Where a drone's arm folds, a hose of 8 mm, two leads of 6.5 mm, a signal cable of 4 mm and on some arms an aerial lead of 2.5 mm run one above another, 28.2 mm high in all, through a 32 mm bore in an aluminium corner block, and they need protection from its edges as the arm swings by up to 126°. From the floor of a 38 mm recess at the outer mouth, the bore runs 52.7 mm to the block's rear edge. There the ends of two frame beams flank it, notched to let a sleeve of up to 32 mm pass, with free space behind. The hinge fork's pilot, a ring of 32 mm bore that is cut away on the side to which the arm folds, covers about 220° of the recess and leaves 1.5 mm above its floor. The part sees spray and 0 to 40 °C, carries no load but the rubbing cables, and is needed 800 times a year.

Between a 28.2 mm stack and a 32 mm bore there is room for only a thin sleeve. I take a 29 mm bore and a 31.8 mm outside, which leaves a 1.4 mm wall. Acetal turns cleanly at that thickness, slides well against cable jackets and takes up little water.

A flange of 37 mm, 1.2 mm thick, lies in the recess. The fork shuts it in with 0.3 mm of play, so the liner needs no screw or glue. At 60 mm long it stands about 6 mm out of the block's rear edge, so the cables never touch metal there.

The outer mouth is bevelled by 1 mm, because the cables bend over it at every fold. The rear mouth has a 0.5 mm bevel, and a lead on the outside helps the sleeve in.

CAD program (build123d, mm):

```python
"""Arm grommet."""

from functools import cache
from math import radians, sin, tan
from build123d import *

LINER_BORE, LINER_FLANGE, LINER_L = 29, 1.2, 60  # keeps the cables off the edges of their way
WAY_D = 32
FORK_PILOT_D = 38


def outline(corners, plane=Plane.XY):
    """A closed wire through corners (x, y) or (x, y, radius)."""
    points, ends, edges = [Vector(*c[:2]) for c in corners], [], []
    for k, corner in enumerate(corners):
        p, r = points[k], corner[2] if len(corner) > 2 else 0
        back, on = (points[k - 1] - p).normalized(), (points[(k + 1) % len(points)] - p).normalized()
        half = radians(back.get_angle(on)) / 2
        ends.append((p + back * (r / tan(half)), p + (back + on).normalized() * (r / sin(half) - r), p + on * (r / tan(half))) if r else (p,))
    for k, end in enumerate(ends):
        if len(end) == 3:
            edges.append(Edge.make_three_point_arc(*end))
        if (ends[(k + 1) % len(ends)][0] - end[-1]).length > 1e-6:
            edges.append(Edge.make_line(end[-1], ends[(k + 1) % len(ends)][0]))
    return plane.from_local_coords(Wire(edges))


def shape(corners, plane=Plane.XY):
    return Face(outline(corners, plane))


def section(profile):
    """Half the section of a round piece, from (radius, height)."""
    return shape(profile, Plane.XZ)


LINER_OUTSIDE = [(WAY_D / 2 - 0.6, LINER_L), (WAY_D / 2 - 0.1, LINER_L - 1), (WAY_D / 2 - 0.1, LINER_FLANGE), (FORK_PILOT_D / 2 - 0.5, LINER_FLANGE), (FORK_PILOT_D / 2 - 0.5, 0)]
LINER_INSIDE = [(LINER_BORE / 2 + 0.5, LINER_L), (LINER_BORE / 2, LINER_L - 0.5), (LINER_BORE / 2, 1), (LINER_BORE / 2 + 1, 0)]


@cache
def make_arm_grommet():
    """Its flange is shut in between corner block and fork. z = 0 is the flange's outer face, 1.2 above the recess's floor, and z runs into the bore."""
    with BuildPart() as part:
        revolve(section([*LINER_OUTSIDE, *reversed(LINER_INSIDE)]), Axis.Z)
    return part.part


result = make_arm_grommet()
```
